- Closes the rear of a control console and fixes it to a cart's front wall.
- Datum: the console floor's upper face, the centreline and the wall.
- Wall fixings, 150 mm each side: M6 bolts at 30.5 mm up, M4 screws at 190.5 mm.
- The console slides on from the front. Its four M4 screws enter from outside: through the side walls, 31 mm forward and 181.5 mm up, and through the floor, 16 mm forward and 90 mm each side. They need threads.
- The side walls' inner faces are 202 mm from the centreline. The deck's underside is 172 mm up and its top 174 mm; at the wall it ends 104 mm each side. Above it stand towers, hollow from 98 mm each side outward and up to 224.5 mm.
- A foam strip under the deck seals at 2.5 mm.
- A person leaning on the console pulls 240 N on the upper pair.
- Rain. 50 a year.

One folded sheet can be lid and bracket together. I cut it from 1.5 mm DC01 and powder coat it, with the threads masked.

The plate is 403 mm wide, 0.4 mm short of each side wall. Its middle ends 170 mm up, which squeezes the foam to 2.5 mm. Two ears rise to 224 mm to close the towers. Beside the deck they start 105 mm from the centreline, 1 mm clear of its edge, but the hollows start at 98 mm: an ear that ran straight up would leave a slot 7 mm wide and 50 mm high, which lets rain into each tower. So from 174.5 mm up, just above the deck, to its top, each ear reaches in to 98.4 mm, 0.4 mm short of the tower's inner wall.

Four tabs, each 24 mm wide, fold forward to meet the console's screws: two at the sides, 41 mm long, and two at the floor, 26 mm long. A 1.5 mm sheet is too thin for an M4 thread, so each tab has a 5.4 mm hole for a clinch nut. Reliefs of 2 mm beside each tab keep the bends from tearing the plate's edge.

The plate goes on the wall first, with its four fixings in the open. The console then slides over the tabs and is screwed from outside.

The part in FreeCAD (millimetres):

```python
"""Console back. Closes console and towers; its tabs take the console's four screws.

Heights count from the ground: the console floor's upper face is z = 754.5. The wall is y = 0, and forward is -y.
"""

import math
import FreeCAD as App
import Part
from FreeCAD import Vector

X = Vector(1, 0, 0)
Z = Vector(0, 0, 1)
CLEAR = {3: 3.4, 4: 4.5, 5: 5.5, 6: 6.6, 8: 9}  # clearance holes, ISO 273
CLINCH_HOLE = {3: 4.2, 4: 5.4}
CONSOLE_W, CONSOLE_D, CONSOLE_Z, CONSOLE_T = 410, 190, 753, 1.5
DECK_Z = 905
DECK_TILT = 7
CHEEK_T = 3
TOWER_W, TOWER_Z = 110, 982
NOTCH_X = 104
SIDE_SCREW = (-31, 936)
BACK_BOLT_X, BACK_BOLT_Z, BACK_SCREW_Z, BACK_TAB_X, BACK_TAB_Y = 150, 785, 945, 90, -16
FOAM_SQUEEZED = 2.5
both_sides = lambda points: [(s * x, y) for x, y in points for s in (1, -1)]


def folded(path, t, r):
    """Section of a sheet bent once at a right angle, inward of path, with this inside radius."""
    start, corner, end = path
    u, v = (start - corner).normalize(), (end - corner).normalize()
    outer = r + t
    centre = corner + (u + v) * outer
    middle = (u + v) * math.sqrt(0.5)
    a, b = corner + u * outer, corner + v * outer
    return Part.Face(Part.Wire([
        Part.LineSegment(start, a).toShape(),
        Part.Arc(a, centre - middle * outer, b).toShape(),
        Part.LineSegment(b, end).toShape(),
        Part.LineSegment(end, end + u * t).toShape(),
        Part.LineSegment(end + u * t, b + u * t).toShape(),
        Part.Arc(b + u * t, centre - middle * r, a + v * t).toShape(),
        Part.LineSegment(a + v * t, start + v * t).toShape(),
        Part.LineSegment(start + v * t, start).toShape(),
    ]))


BACK_BOLTS, BACK_SCREWS = both_sides([(BACK_BOLT_X, BACK_BOLT_Z)]), both_sides([(BACK_BOLT_X, BACK_SCREW_Z)])
DECK_REAR_Z = DECK_Z + CONSOLE_D * math.tan(math.radians(DECK_TILT))

side, low, top = CONSOLE_W / 2 - CHEEK_T, CONSOLE_Z + CONSOLE_T, TOWER_Z - CHEEK_T - 0.5
t, inner, deck, edge = CONSOLE_T, NOTCH_X + 1, DECK_REAR_Z - CONSOLE_T - FOAM_SQUEEZED, CONSOLE_W / 2 - CHEEK_T - 0.4
ear, over = CONSOLE_W / 2 - TOWER_W + CHEEK_T + 0.4, DECK_REAR_Z + 0.7  # over the deck, each ear reaches in to its tower's inner wall
tab_w, tab_l, relief = 24, -SIDE_SCREW[0] + 10, 2

half = [(edge, low + 0.4), (edge, top), (ear, top), (ear, over), (inner, over), (inner, deck)]
outline = [Vector(x, 0, z) for x, z in half + [(-x, z) for x, z in half[::-1]]]
back = Part.Face(Part.makePolygon(outline + outline[:1])).extrude(Vector(0, -t, 0))

openings = []
notch = tab_w + 2 * relief
for x, z in both_sides([(side, SIDE_SCREW[1])]):
    openings.append(Part.makeBox(10, t, notch, Vector(x - 5, -t, z - notch / 2)))
for x, z in both_sides([(BACK_TAB_X, low)]):
    openings.append(Part.makeBox(notch, t, 10, Vector(x - notch / 2, -t, z - 5)))
for points, d in ((BACK_BOLTS, CLEAR[6]), (BACK_SCREWS, CLEAR[4])):
    for x, z in points:
        openings.append(Part.makeCylinder(d / 2, t, Vector(x, 0, z), Vector(0, -1, 0)))
back = back.cut(openings)

tabs, holes = [], []
for s in (1, -1):
    z = SIDE_SCREW[1] - tab_w / 2
    side_tab = [Vector(s * side, -tab_l, z), Vector(s * side, 0, z), Vector(s * (side - 6), 0, z)]
    tabs.append(folded(side_tab, t, t).extrude(Z * tab_w))
    x = s * BACK_TAB_X - tab_w / 2
    low_tab = [Vector(x, BACK_TAB_Y - 10, low), Vector(x, 0, low), Vector(x, 0, low + 6)]
    tabs.append(folded(low_tab, t, t).extrude(X * tab_w))
    holes.append(Part.makeCylinder(CLINCH_HOLE[4] / 2, 3 * t, Vector(s * side - 1.5 * t, *SIDE_SCREW), X))
    holes.append(Part.makeCylinder(CLINCH_HOLE[4] / 2, 3 * t, Vector(s * BACK_TAB_X, BACK_TAB_Y, low - 1.5 * t), Z))

result = back.fuse(tabs).removeSplitter().cut(holes)
Part.show(result)
```
